Behind a hand opening near the front of a robot's forearm lie the plugs that free the wrist. The lid for this opening must also run forward over the bolted joint between forearm and wrist, and be held on both.

Datum: the opening's centre, x towards the wrist. The opening is 104 mm long and 64 mm wide. A rubber gasket, 144 × 100 mm and 1.2 mm thick when squeezed, lies round it, with M6 threads at x = ±62, y = ±40. The joint is at x = 99. Its two flanges reach up level with the gasket's seat. On the wrist, a flat pad from x = 140 to 164 stands 1.2 mm above that seat, with M6 threads at x = 152, y = ±40.

Someone may lean on it with 200 N. It is exposed to splashes and dust (IP54), and fitters remove it often. One per machine, 1,000 a year.

The squeezed gasket and the wrist's pad end at the same height, so one flat plate lies on both without a step or bend. It is 236 × 100 mm, from x = −72 to 164, and covers the gasket exactly.

Between the screws at 62 and 152 mm it bridges the joint. A 200 N push in the middle of this 90 mm span gives 200 × 90 / 4 = 4,500 N mm. In 3 mm sheet, 100 mm wide, that is 30 MPa, and the plate sinks less than 0.1 mm. It stays clear of the flanges 1.2 mm below.

Six 6.6 mm holes give the M6 screws some play, which also takes up small errors between the two castings. The corners have a 6 mm radius.

S235 sheet is stiff and cheap enough for this. It is laser-cut in one pass without tooling, then painted against splashes.

The part in FreeCAD (millimetres):

```python
"""Wrist lid."""

import FreeCAD as App
import Part
from FreeCAD import Vector

CLEAR = {4: 4.5, 5: 5.5, 6: 6.6, 8: 9, 10: 11, 12: 13.5, 16: 17.5, 20: 24}


def grid(us, vs):
    return [(u, v) for u in us for v in vs]


PANEL_T = 3
FOREARM_LID_SCREWS = grid((-62, 62), (-40, 40))
WRIST_LID, WRIST_LID_SCREWS = (-72, 164, -50, 50), grid((152,), (-40, 40))  # the front lid runs on over the wrist's joint


def plate(u0, u1, v0, v1, r, thickness, d, places):
    sheet = Part.makeBox(u1 - u0, v1 - v0, thickness, Vector(u0, v0, 0))
    corners = [e for e in sheet.Edges if abs(e.BoundBox.ZLength - thickness) < 0.01]
    sheet = sheet.makeFillet(r, corners)
    holes = [Part.makeCylinder(d / 2, thickness + 2, Vector(u, v, -1)) for u, v in places]
    return sheet.cut(holes)


result = plate(*WRIST_LID, 6, PANEL_T, CLEAR[6], FOREARM_LID_SCREWS + WRIST_LID_SCREWS)
Part.show(result)
```
